- 3,000 a year, to house the two control spools on a piston pump's side.
- Flat pad, measured from its outlet-pressure hole, plus toward the flange: control-piston hole -9.5 mm, case hole -28.5 mm; M6 threads 17 mm either side, at +10 and -26 mm.
- Room: 26 mm either side, 80 mm outward.
- Spools: hardened, 6 mm, resting on M10 x 1 plugs, 9.5 mm inside their seats. From there: 4 mm metering port at 25 mm, return at 34.5 mm, spring side beyond 42 mm.
- Outlet pressure reaches both plugged ends.
- Cut-off spool: metering port to control piston through an M5 orifice screw, return to the margin spool's metering port, spring side to case.
- Margin spool: return to case, spring side to the load signal (7/16-20 UNF, from either side).
- Spring caps, to their plugs' seats: cut-off M24 x 1.5, head 30 mm, 95 mm; margin M16 x 1.5, head 21 mm, 85.5 mm. Their spring seats, 20.5 and 12 mm wide, reach 28.5 and 19 mm in from the caps' seats.
- 250 bar; mud outside.

The work here is joining two spools with few drillings. I set the margin spool 9.5 mm further from the flange, which brings its metering port level with the cut-off spool's return. Four straight drillings from the foot then link the bores with each other and with the pad. The pad has no hole opposite one of them, so the pad and an O-ring close it without a plug.

The O-ring pockets are 8.2 mm wide, so the 9.5 mm pitch leaves 1.3 mm between them. Three can see 250 bar and lift the body with 3 × 52.8 mm² × 25 MPa = 4.0 kN, about 1 kN a screw.

The bores are 27.5 mm apart, which leaves 2 mm between the caps' heads. Both metering drillings run 2.5 mm past their bores, so oil presses on both sides of the spool.

The body is sand cast solid, as 4 and 6 mm holes are too small to core, then milled and drilled. Hardened spools can run directly in GJS-600, so the bores need no sleeves; they are honed last, before painting.

CAD program (FreeCAD, mm):

```python
"""Compensator body.

z runs toward the flange from the cut-off cap's seat, on the cut-off spool's axis.
The pad lies at y = 16, and its outlet-pressure hole at x = 0, z = 70.
PAD_Y, VALVE_Y, VALVE_Z and P_Z to T_Z are the pump's: y from its shaft's axis, z from its flange's face.
"""

import math
import FreeCAD as App
import Part
from FreeCAD import Vector

STOCK = 2.5
PAD_Y = -82
# ports: d, pitch, mouth, seat, lean, tapped
UNF_7_16 = (11.11, 1.27, 12.45, 2.4, 12, 11.5)  # SAE J1926 -4, load signal
M10 = (10, 1, 11.1, 1.6, 12, 10)  # ISO 6149, as is the next
M16 = (16, 1.5, 17.8, 2.4, 15, 14)
M24 = (24, 1.5, 25.8, 2.4, 15, 13.5)  # the same form for the maker's own cap
WAY_D = 4
PORT_PITCH = 9.5
P_Z, A_Z, B_Z, T_Z = (-105 - k * PORT_PITCH for k in range(4))
FACE_SEAL = (8.2, 1.15)
VALVE_Y, VALVE_Z = -98, -175
VALVE_HALF, VALVE_OUT, VALVE_H, SPOOL_GAP, VALVE_FOOT = 11, -39, 95, 27.5, PAD_Y - VALVE_Y
EARS = [(x, z) for x in (-17, 17) for z in (44, 80)]
EAR_R, EAR_Y = 7, -5
SIGNAL_Z, SIGNAL_X, SIGNAL_R = 20, (-22, 18), (11, 9.5)
VALVE_STEP, VALVE_NOTCH, VALVE_CHAMFER = 83.5, 75, 6.3
SPOOL_D = 6
CUTOFF = dict(port=M24, y=0, drop=0)
MARGIN = dict(port=M16, y=-SPOOL_GAP, drop=PORT_PITCH)
SEAT_Z = 24.5
SEAT_T = 4
FLIP = App.Rotation(Vector(1, 0, 0), 180)
FACING = {
    "+X": App.Rotation(Vector(0, 1, 0), 90),
    "-X": App.Rotation(Vector(0, 1, 0), -90),
    "-Y": App.Rotation(Vector(1, 0, 0), 90),
    "+Y": App.Rotation(Vector(1, 0, 0), -90),
}


def turned(profile):
    """A closed profile of (r, z) about z; a third number is the radius of the arc that ends there."""
    edges = []
    for a, b in zip(profile, profile[1:] + profile[:1]):
        start, end = Vector(a[0], 0, a[1]), Vector(b[0], 0, b[1])
        if len(b) > 2:
            chord = end - start
            rise = b[2] - math.sqrt(b[2] ** 2 - chord.Length ** 2 / 4)
            middle = (start + end) * 0.5 + Vector(-chord.z, 0, chord.x) * (rise / chord.Length)
            edges.append(Part.Arc(start, middle, end).toShape())
        else:
            edges.append(Part.LineSegment(start, end).toShape())
    return Part.Face(Part.Wire(edges)).revolve(Vector(0, 0, 0), Vector(0, 0, 1), 360)


def cut(shape, places, steps, point=False, clear=0):
    """Stepped holes of (diameter, depth), down from each place; clear carries the mouth outward."""
    profile, z = [(0, clear)], clear
    for d, depth in steps:
        profile += [(d / 2, z), (d / 2, -depth)]
        z = -depth
    tool = turned(profile + [(0, z - point * d / 2 * math.tan(math.radians(20)))])
    return shape.cut([tool.transformed(place.toMatrix()) for place in places])


def tapped(d, pitch, depth):
    return [(d, depth), (round(d - pitch, 1), round(depth + 1.6 * pitch, 1))]


def port(size, depth):
    """Thread and tap hole of a port."""
    d, pitch, thread = size[0], size[1], size[5]
    return [(d, thread), (round(d - pitch, 1), depth)]


def cut_seat(shape, places, size):
    """The sealing cone of a port."""
    mouth, seat, lean = size[2:5]
    r = mouth / 2 - seat * math.tan(math.radians(lean))
    tool = turned([(0, 0), (mouth / 2, 0), (r, -seat), (0, -seat - r)])
    return shape.cut([tool.transformed(place.toMatrix()) for place in places])


def cut_port(shape, places, size, depth, point=False):
    """A port with its sealing cone."""
    return cut_seat(cut(shape, places, port(size, depth), point), places, size)


def outline(corners, x=0, inset=0):
    """A wire across x from anticlockwise (y, z, radius) corners, drawn in by inset."""
    normal = Vector(1, 0, 0)
    points = [Vector(x, y, z) for y, z, _ in corners]
    stops = []
    for i, (_, _, r) in enumerate(corners):
        a = (points[i] - points[i - 1]).normalize()
        b = (points[(i + 1) % len(points)] - points[i]).normalize()
        corner = points[i] + normal.cross(a + b) * (inset / (1 + a.dot(b)))
        if r:
            side = math.copysign(1, a.cross(b).x)
            r -= side * inset
            reach = r * math.tan(a.getAngle(b) / 2)
            start, end = corner - a * reach, corner + b * reach
            centre = start + normal.cross(a) * (side * r)
            stops.append((start, centre + (corner - centre).normalize() * r, end))
        else:
            stops.append((corner, None, corner))
    edges = []
    for last, (start, middle, end) in zip(stops[-1:] + stops[:-1], stops):
        edges.append(Part.LineSegment(last[2], start).toShape())
        if middle is not None:
            edges.append(Part.Arc(start, middle, end).toShape())
    return Part.Wire(edges)


def tapered(corners, half, taper):
    """An outline carried half to each side of x = 0, with draft."""
    inset = half * math.tan(math.radians(taper))
    return Part.makeLoft([outline(corners, -half, inset), outline(corners), outline(corners, half, inset)], True, True)


def rectangle(y0, y1, z0, z1):
    return [(y0, z0, 0), (y1, z0, 0), (y1, z1, 0), (y0, z1, 0)]


def valve_ears(foot):
    ears = tapered(rectangle(EAR_Y - 2.2, foot, -EAR_R, EAR_R), EARS[-1][0] + EAR_R, 1.2)
    x, r, y = EARS[-1][0] - 0.2, EAR_R + 0.1, -foot - 1
    slot = Part.Wire([
        Part.LineSegment(Vector(-x, y, -r), Vector(x, y, -r)).toShape(),
        Part.Arc(Vector(x, y, -r), Vector(x + r, y, 0), Vector(x, y, r)).toShape(),
        Part.LineSegment(Vector(x, y, r), Vector(-x, y, r)).toShape(),
        Part.Arc(Vector(-x, y, r), Vector(-x - r, y, 0), Vector(-x, y, -r)).toShape(),
    ])
    return ears.common(Part.Face(slot).extrude(Vector(0, 2 * (foot + 1), 0)))


def valve_casting():
    """With its stock; parted at x = 0."""
    foot, top = VALVE_FOOT + STOCK, EARS[-1][1] + EAR_R - 1
    # notched beside the upper screws
    casting = tapered([(foot, -2, 0), (foot, top, 2), (EAR_Y, top, 0), (EAR_Y, VALVE_NOTCH, 0), (-15, VALVE_NOTCH, 2), (-19, VALVE_STEP, 1), (VALVE_OUT, VALVE_STEP, 2), (VALVE_OUT, -2, 0)], VALVE_HALF, 2)
    for x in (-VALVE_HALF, VALVE_HALF):
        c = VALVE_CHAMFER
        corners = [Vector(x + dx, VALVE_OUT + dy, -5) for dx, dy in ((c, 0), (0, c), (-c, 0), (0, -c), (c, 0))]
        casting = casting.cut(Part.Face(Part.makePolygon(corners)).extrude(Vector(0, 0, VALVE_H)))
    for _, z in EARS[:2]:
        casting = casting.fuse(valve_ears(foot).translated(Vector(0, 0, z)))
    sides = [FACING["-X"], FACING["+X"]]
    for side, high, r in zip(sides, SIGNAL_X, SIGNAL_R):  # bosses of the signal port
        boss = Part.makeCone(r, r - 0.7, abs(high) + 1.5)
        casting = casting.fuse(boss.transformed(App.Placement(Vector(0, -SPOOL_GAP, SIGNAL_Z), side).toMatrix()))
    casting = casting.Solids[0]
    roots = [e for e in casting.Edges if e.Length > 20 and abs(abs(e.CenterOfMass.x) - VALVE_HALF) < 0.01 and not isinstance(e.Curve, Part.Line)]
    casting = casting.makeFillet(2.5, roots)
    # round the larger cap
    casting = casting.fuse(turned([(0, 39), (VALVE_HALF - 1, 39), (15.5, 31), (15.5, -1.5), (0, -1.5)]))
    # round the spool plugs
    casting = casting.fuse(turned([(0, VALVE_H + 1.9), (9.5, VALVE_H + 1.6), (10.5, VALVE_NOTCH - 1), (0, VALVE_NOTCH - 1)]))
    plug = turned([(0, VALVE_H + 1.9), (7.5, VALVE_H + 1.6), (8.3, VALVE_H - 3), (0, VALVE_H - 3)])
    casting = casting.fuse(plug.translated(Vector(0, -SPOOL_GAP, -PORT_PITCH)))
    casting = casting.fuse(tapered([(-7, VALVE_NOTCH - 1, 0), (-7, VALVE_H - 1, 0), (-12, VALVE_H - 1, 0), (-16, VALVE_STEP, 0), (-19, VALVE_STEP - 1, 0), (-19, VALVE_NOTCH - 1, 0)], 4.5, 3))
    for side in sides:  # blind bosses
        boss = turned([(0, 17.5), (6.5, 17.5), (8.4, 15.6, 2), (9, 0), (0, 0)])
        casting = casting.fuse(boss.transformed(App.Placement(Vector(0, 3, SIGNAL_Z), side).toMatrix()))
    # pad for the port's mark
    y = -SPOOL_GAP + 1
    return casting.fuse(tapered(rectangle(y - 6, y + 6, 0.5, 11.5), VALVE_HALF + 1.5, 3))


SIGNAL_PORTS = [App.Placement(Vector(x, -SPOOL_GAP, SIGNAL_Z), FACING[side]) for x, side in zip(SIGNAL_X, ("-X", "+X"))]
CHAMBER_TOP, EAR_SEAT, EAR_HOLE, PLUG_SEAT, PLUG_DEPTH = SEAT_Z + SEAT_T + 3, 11, 6.6, 18, 12
ORIFICE = (5, 0.8)  # thread, pitch; damps the control piston
WAY_POCKET = 5.5  # the metering ports run on past their spools, so that oil presses on both sides of the land
WAY_ENDS = {P_Z: SPOOL_GAP, A_Z: WAY_POCKET, B_Z: SPOOL_GAP + WAY_POCKET, T_Z: SPOOL_GAP}
VALVE_WAYS = [(App.Placement(Vector(0, VALVE_FOOT, z - VALVE_Z), FACING["+Y"]), [FACE_SEAL, *(tapped(*ORIFICE, 7.5) if z == A_Z else []), (WAY_D, VALVE_FOOT + end)]) for z, end in WAY_ENDS.items()]
SIGNAL_SPOT, SIGNAL_DEPTH = 22, 20

body = valve_casting().common(Part.makeBox(100, 100, VALVE_H, Vector(-50, VALVE_FOOT - 100, 0)))
for stage in (CUTOFF, MARGIN):
    top = App.Placement(Vector(0, stage["y"], VALVE_H - stage["drop"]), App.Rotation())
    bottom = App.Placement(Vector(0, stage["y"], 0), FLIP)
    body = cut(body, [top], [(PLUG_SEAT, 0), (SPOOL_D, VALVE_H)], clear=3)
    body = cut_port(body, [top], M10, PLUG_DEPTH, point=True)
    body = cut_port(body, [bottom], stage["port"], CHAMBER_TOP - stage["drop"], point=True)
body = cut(body, SIGNAL_PORTS, [(SIGNAL_SPOT, 0)], clear=3)
# the two signal ports meet, so one stepped bore runs from face to face
thread, tap = port(UNF_7_16, SIGNAL_DEPTH)
body = cut(body, SIGNAL_PORTS[:1], [thread, (tap[0], 2 * SIGNAL_DEPTH - thread[1]), (thread[0], 2 * SIGNAL_DEPTH)])
body = cut_seat(body, SIGNAL_PORTS, UNF_7_16)
for place, steps in VALVE_WAYS:
    body = cut(body, [place], steps, point=True)
body = cut(body, [App.Placement(Vector(x, EAR_Y, z), FACING["-Y"]) for x, z in EARS], [(EAR_SEAT, 0), (EAR_HOLE, 30)], clear=5)

result = body.removeSplitter()
Part.show(result)
```
